The fixed half of a hidden cabinet hinge. Origin on the pin's axis; x toward the cabinet's middle, z out of the wall, mm.

- Pin: 5 diameter, vertical, lifted out to remove the door.
- Cabinet border: flat steel at z = -13, from x = -9 to 16. The leaf is fixed to it for good.
- Door's half: two ears, 34 apart inside, above and below this part.
- Shut door: its skin's inner face is at z = 7.5, and a rib starts at x = 18. A side flange passes 5.8 from the axis on the outer side.
- Motion: the flange's free edge sweeps a radius of 12.4 under the pin and on toward +x. The door must open 105° or more and then meet a stop.
- Load: a 6 kg door on three hinges, 280 apart.
- Indoors, painted. 4,500 a year.

The door's flange swings through the space between pin and border, so the leaf can't go straight from one to the other. It goes round. A foot 8.4 wide stands on the border's inner edge, a web rises at x = 13.5 to 16, and an arm comes back over the top into a 270° curl with a 5.3 bore. The sweeping edge clears the foot by 0.6 and the web by 1.1. Past 105° it runs up against the arm, which is the stop, at 122°.

I use S355, 2.5 thick, stamped, bent and curled in a press tool. The curl's outer radius is 5.15 and clears the shut flange by 0.6; sheet 3.2 thick would touch it. The leaf is 33 tall, with 1 mm of play between the ears. The middle 14 of curl, arm and upper web is cut away, which leaves two barrels 9.5 long. The weak spot is a door forced past its stop: I estimate that the hinges yield from 31 N, pushed square to the door at its free edge, 511 from the pin.

The part in CadQuery (millimetres):

```python
"""Frame leaf. Reaches round the door's flange, which stops against it when fully open."""

import math

import cadquery as cq

LEAF_T = 2.5
PIN_RISE = 13
PIN_HOLE = 5.3
LEAF_H, LEAF_REACH, LEAF_FOOT = 33, 16, 8.4
LEAF_WINDOW, LEAF_WINDOW_Z = 14, -5.5

R_IN = PIN_HOLE / 2
R_OUT = R_IN + LEAF_T
BEND_IN = LEAF_T  # inner bend radius
BEND_OUT = BEND_IN + LEAF_T
INSIDE = LEAF_REACH - LEAF_T
C45 = math.sqrt(0.5)

leaf = (
    cq.Workplane("XZ")
    # outside: round the knuckle, along the top, down and back to the foot
    .moveTo(R_OUT, 0)
    .threePointArc((-R_OUT * C45, -R_OUT * C45), (0, R_OUT))
    .lineTo(LEAF_REACH - BEND_OUT, R_OUT)
    .tangentArcPoint((LEAF_REACH, R_OUT - BEND_OUT), relative=False)
    .lineTo(LEAF_REACH, BEND_OUT - PIN_RISE)
    .tangentArcPoint((LEAF_REACH - BEND_OUT, -PIN_RISE), relative=False)
    .lineTo(LEAF_REACH - LEAF_FOOT, -PIN_RISE)
    # inside: back the same way to the pin hole
    .lineTo(LEAF_REACH - LEAF_FOOT, LEAF_T - PIN_RISE)
    .lineTo(INSIDE - BEND_IN, LEAF_T - PIN_RISE)
    .tangentArcPoint((INSIDE, LEAF_T - PIN_RISE + BEND_IN), relative=False)
    .lineTo(INSIDE, R_IN - BEND_IN)
    .tangentArcPoint((INSIDE - BEND_IN, R_IN), relative=False)
    .lineTo(0, R_IN)
    .threePointArc((-R_IN * C45, -R_IN * C45), (R_IN, 0))
    .close()
    .extrude(LEAF_H / 2, both=True)
)

window = (
    cq.Workplane("XY", origin=(0, 0, LEAF_WINDOW_Z))
    .box(3 * LEAF_REACH, LEAF_WINDOW, PIN_RISE, centered=(True, True, False))
)

result = leaf.cut(window)
```
